This plate is the floor of a quadcopter's electronics bay and the upper half of the clamp on its four arms; 150 are needed a year. From the flight stack's centre, with x across and y aft, M3 screws come up from below for the arms at (±32, ±37), (±33.5, ±14), (33.5, 29.5) and (-34.8, 20.7), and for the stack at (±15.25, ±15.25), and none of them can be reached from above once the bay is full; M3 screws also go up into posts at (±19, -56.5), (±19, 44), (±18, 108) and (±13.3, 140.5), M2 screws into a video unit at (±10, 72) and (±10, 92), and a 2.2 mm screw into an antenna bracket at (0, 140.5). Each arm brings 7.2 N·m of bending, shared with a matching plate whose middle lies 9 mm lower.

The arm and stack screws need threads that stay put with the bay full. I use clinch nuts in 4.2 mm holes, and 6061-T6 because it is soft enough to flow round them.

The bending becomes 7.2 N·m / 9 mm = 800 N in the plate. The nuts reach 0.9 mm into the plate. If two took it all, they would press on their holes with 800 / (2 x 4.2 x 0.9) = 106 MPa. The alloy yields near 275 MPa, so 2 mm is enough.

The outline follows the holes: wide lobes at the arms, a 48 mm body, and a 36 mm tail. Five rounded slots along the centre line take out metal between the fixings. Everything is a through cut in flat plate, so it is routed in one clamping and then anodised black.

The model, in build123d:

```python
"""Main plate."""

from build123d import *

CORNERS = [(1, -1), (-1, -1), (-1, 1), (1, 1)]
MAIN_T = 2
M2_HOLE = 2.2
M3_HOLE = 3.2
NUT_HOLE = 4.2
PRINTED_M2 = 2.4


def both(*points):
    """Points on either side of the centre line."""
    return [(side * x, y) for x, y in points for side in (1, -1)]


def four(x, y, about=0):
    """Four points round a place on the centre line."""
    return [(sx * x, about + sy * y) for sx, sy in CORNERS]


def whole(half):
    """An outline from its right half, front to back."""
    return [*half, *[(-x, y, r) for x, y, r in reversed(half) if x]]


STACK = 30.5  # 30.5 x 30.5 flight stack pattern
STACK_HOLES = four(STACK / 2, STACK / 2)
ROOT_BOLTS = [(32, 37), (33.5, 14)]
THIRD_BOLTS = [(33.5, 29.5), (-34.8, 20.7)]  # each rear arm has a third bolt
ARM_BOLTS = [p for bolt in ROOT_BOLTS for p in four(*bolt)] + THIRD_BOLTS
TAIL_POST = (13.3, 140.5)
NOSE_POST = (19, -56.5)
STANDOFFS = both((19, 44), (18, 108), TAIL_POST)  # the pair at y = 44 leaves the way behind it free for a battery strap
POSTS = both(NOSE_POST) + STANDOFFS
SIDE_X = 40
ROOT_LOBE = [(SIDE_X, 30, 6), (43.5, 36.5, 2), (33.5, 48.5, 2)]
MAIN_OUTLINE = whole([(0, -57, 20), (14, -61.5, 6), (24, -61.5, 5), (24, -44.5, 3), *[(x, -y, r) for x, y, r in reversed(ROOT_LOBE)], *ROOT_LOBE,
                      (24, 44.5, 3), (24, 112, 10), (18, 124, 10), (18, 145.5, 5)])
MAIN_SLOTS = [(0, 0, 24, 18), (0, 27, 16, 14), (0, -27, 16, 14), (0, 82, 26, 12), (0, 104, 12, 10)]  # x, y, length, width
VIDEO_Y = 82
VIDEO_HOLES = four(10, 10)  # 20 x 20 pattern
MOUNT_SCREW = (0, TAIL_POST[1])


def outline(corners, plane=Plane.XY):
    """A face through corners (x, y) or (x, y, radius)."""
    turn = sum(a[0] * b[1] - b[0] * a[1] for a, b in zip(corners, [*corners[1:], corners[0]]))
    with BuildSketch(plane) as sketch:
        Polygon(*[c[:2] for c in (corners if turn > 0 else corners[::-1])], align=None)
        for x, y, radius in (c for c in corners if len(c) > 2 and c[2]):
            fillet(sketch.vertices().sort_by_distance((x, y, 0))[0], radius)
    return sketch.sketch


def slots(rows, turn=90):
    with BuildSketch() as sketch:
        for x, y, length, width in rows:
            with Locations((x, y)):
                SlotOverall(length, width, rotation=turn)
    return sketch.sketch


with BuildPart() as part:
    extrude(outline(MAIN_OUTLINE), MAIN_T)
    extrude(slots(MAIN_SLOTS), MAIN_T, mode=Mode.SUBTRACT)
    with Locations(*ARM_BOLTS, *STACK_HOLES):
        Hole(NUT_HOLE / 2)
    with Locations(*POSTS):
        Hole(M3_HOLE / 2)
    with Locations(*[(x, VIDEO_Y + y) for x, y in VIDEO_HOLES]):
        Hole(M2_HOLE / 2)
    with Locations(MOUNT_SCREW):
        Hole(PRINTED_M2 / 2)

result = part.part
```
